We need the lowest board of a painted bedroom chest, 2,000 a year. Datum: the board's centre, x across, y to the rear.

Two side panels stand on it, centred at x = ±372.5 and running from y = −198.5 to +198.5. Their lower edges have 8 mm dowel holes, 21 deep, at y = ±86.5, and 2.5 mm screw pilots, 28 deep, at y = ±118.5.

Four turned posts with 42 mm ends stand at (±389, ±198.5). An M8 stud comes 35 mm down out of each, and a leg with a 44 mm collar winds onto it from below, needing about 19 mm of thread. The board is squeezed between post and leg; a kick at the foot adds about 2 kN there.

The outline is seen, and should follow the round posts at the corners. Nothing may show from above. Indoor use.

The board is a clamped spacer under the posts and a seat for the sides. I use 15 mm MDF, routed on both faces and painted. With 35 mm of stud, 15 mm leaves 20 mm for the leg.

Each corner is a round ear of 26.5 mm radius. After the 5 mm edge rounding, a flat 43 mm across remains, just enough for the 42 mm post end. The straight edges stand 9 mm outside the post axes, and 10 mm radii blend them into the ears, so an ordinary cutter can follow the inside corners.

The stud holes are 10 mm, giving 1 mm all round an M8 stud, so the board drops over all four at once. Dowel holes are 12 mm deep and leave 3 mm of board. The four screws come up from below through 4 mm holes, countersunk so that the heads lie flush and out of sight.

The model, in FreeCAD:

```python
"""Bottom. The origin is at the middle of its upper face; z points up."""

import math

import FreeCAD as App
import Part
from FreeCAD import Vector

WIDTH = 831
DEPTH = 450
BOARD = 15  # thickness; the same for the side panels
OPENING_W = 730
EAR_R, EAR_BLEND, EDGE_R = 26.5, 10, 5
OVERHANG = 9  # straight edges beyond the post axes
JOINT_Y, DOWEL_Y = (80, 317), (112, 285)  # screws; dowels: from the side panels' front edges
DOWEL_D = 8
STUD_HOLE = 10
CLEAR = 4
SINK = 7.2
FACE_DEPTH = 12
POST_X, SIDE_D = WIDTH / 2 - EAR_R, DEPTH - 2 * EAR_R
SIDE_X = OPENING_W / 2 + BOARD / 2


def eared_board():
    x, y = POST_X + OVERHANG, SIDE_D / 2 + OVERHANG  # straight edges
    reach = math.sqrt(EAR_R**2 - OVERHANG**2)
    neck_x, neck_y = POST_X - reach, SIDE_D / 2 - reach  # where the ears meet them
    ear_x, ear_y = POST_X + EAR_R * math.sqrt(0.5), SIDE_D / 2 + EAR_R * math.sqrt(0.5)
    z = -BOARD
    outline = [
        Part.LineSegment(Vector(-neck_x, -y, z), Vector(neck_x, -y, z)),
        Part.Arc(Vector(neck_x, -y, z), Vector(ear_x, -ear_y, z), Vector(x, -neck_y, z)),
        Part.LineSegment(Vector(x, -neck_y, z), Vector(x, neck_y, z)),
        Part.Arc(Vector(x, neck_y, z), Vector(ear_x, ear_y, z), Vector(neck_x, y, z)),
        Part.LineSegment(Vector(neck_x, y, z), Vector(-neck_x, y, z)),
        Part.Arc(Vector(-neck_x, y, z), Vector(-ear_x, ear_y, z), Vector(-x, neck_y, z)),
        Part.LineSegment(Vector(-x, neck_y, z), Vector(-x, -neck_y, z)),
        Part.Arc(Vector(-x, -neck_y, z), Vector(-ear_x, -ear_y, z), Vector(-neck_x, -y, z)),
    ]
    wire = Part.Wire([curve.toShape() for curve in outline])
    board = Part.Face(wire).extrude(Vector(0, 0, BOARD))
    upright = [e for e in board.Edges if e.BoundBox.ZLength > BOARD / 2]
    board = board.makeFillet(EAR_BLEND, upright)
    rims = [e for e in board.Edges if e.BoundBox.ZLength < BOARD / 2]
    board = board.makeFillet(EDGE_R, rims)
    dowels = [
        Part.makeCylinder(DOWEL_D / 2, FACE_DEPTH, Vector(s * SIDE_X, y - SIDE_D / 2, -FACE_DEPTH))
        for s in (-1, 1)
        for y in DOWEL_Y
    ]
    return board.cut(dowels)


holes = []
for s in (-1, 1):
    for t in (-1, 1):
        post = Vector(s * POST_X, t * SIDE_D / 2, -BOARD)
        holes.append(Part.makeCylinder(STUD_HOLE / 2, BOARD, post))
    for y in JOINT_Y:
        screw = Vector(s * SIDE_X, y - SIDE_D / 2, -BOARD)
        holes.append(Part.makeCylinder(CLEAR / 2, BOARD, screw))
        holes.append(Part.makeCone(SINK / 2, CLEAR / 2, (SINK - CLEAR) / 2, screw))

bottom = eared_board().cut(holes)

result = bottom
Part.show(result)
```
